At the top of a printer's mast, a toothed idler turns the lift belt. This part hangs the idler beside the mast and lets the belt be tensioned. The datum is the idler's axis at the belt's middle; x is to the right, z up.

- The mast's front face is 61 mm in front of the axis. It is 30 mm wide, with an 8 mm T-slot at x 45, and ends at z 27.5.
- The idler runs between two cheeks, each 10 mm thick and 30 mm apart. Their front ends meet the plane of the mast's face, and have M5 threads at z ±12.
- Each belt run pulls 275 N downward.
- A jack screw at x 21 pushes up from below to set the tension. Afterwards the part is clamped.
- Quantity: 300 a year.

The belt pulls 550 N down, 45 mm beside the mast slot and 61 mm behind the face I can bolt to. So the part has to resist a twist as well as a load.

It is a flat plate of 10 mm 6061, laser cut, drilled and anodised, in the shape of an upside-down L. The arm is 55 mm high and carries the cheeks on four M5 screws. Between cheek and mast it is twisted by 550 N × 66 mm = 36 N m, about 22 MPa in shear.

The leg runs down the mast to z −92. It holds four M6 screws on the slot line, 30 mm apart. The load tries to pull the leg's foot off the mast, and over this length the lowest screw sees only about 180 N. Two screws at the top alone would see over 600 N.

The leg is 45 mm wide, from x 15 to 60, so its lower edge also gives the jack screw a flat heel to push on.

The model, in CadQuery:

```python
"""Top beam, drawn flat: x is the brief's x, y is the brief's z, and z runs forward from the mast's front face."""

import cadquery as cq

CLEAR = {3: 3.4, 4: 4.5, 5: 5.5, 6: 6.6, 8: 9}
CELL = 30
MAST_X = 160
LIFT_BELT_X = 115
BEAM_H, BEAM_T, BEAM_LEG, BEAM_SCREWS = 55, 10, 92, (10, -20, -50, -80)  # from the idler's axis
JACK_EAR = (30, 10)
CHEEK_T = 10
CHEEK_GAP = 30
CHEEK_SCREW = 12

left, slot, half = -CHEEK_GAP / 2 - CHEEK_T - 5, MAST_X - LIFT_BELT_X, BEAM_H / 2
inner, right = slot - JACK_EAR[0], slot + CELL / 2

beam = (
    cq.Workplane("XY")
    .polyline([(left, half), (left, -half), (inner, -half), (inner, -BEAM_LEG), (right, -BEAM_LEG), (right, half)])
    .close()
    .extrude(BEAM_T)
    .edges("|Z")
    .fillet(3)
)
beam = (
    beam.faces(">Z")
    .workplane(origin=(0, 0, 0))
    .pushPoints([(slot, v) for v in BEAM_SCREWS])
    .hole(CLEAR[6])
)
beam = (
    beam.faces(">Z")
    .workplane(origin=(0, 0, 0))
    .rarray(CHEEK_GAP + CHEEK_T, 2 * CHEEK_SCREW, 2, 2)
    .hole(CLEAR[5])
)

result = beam
```
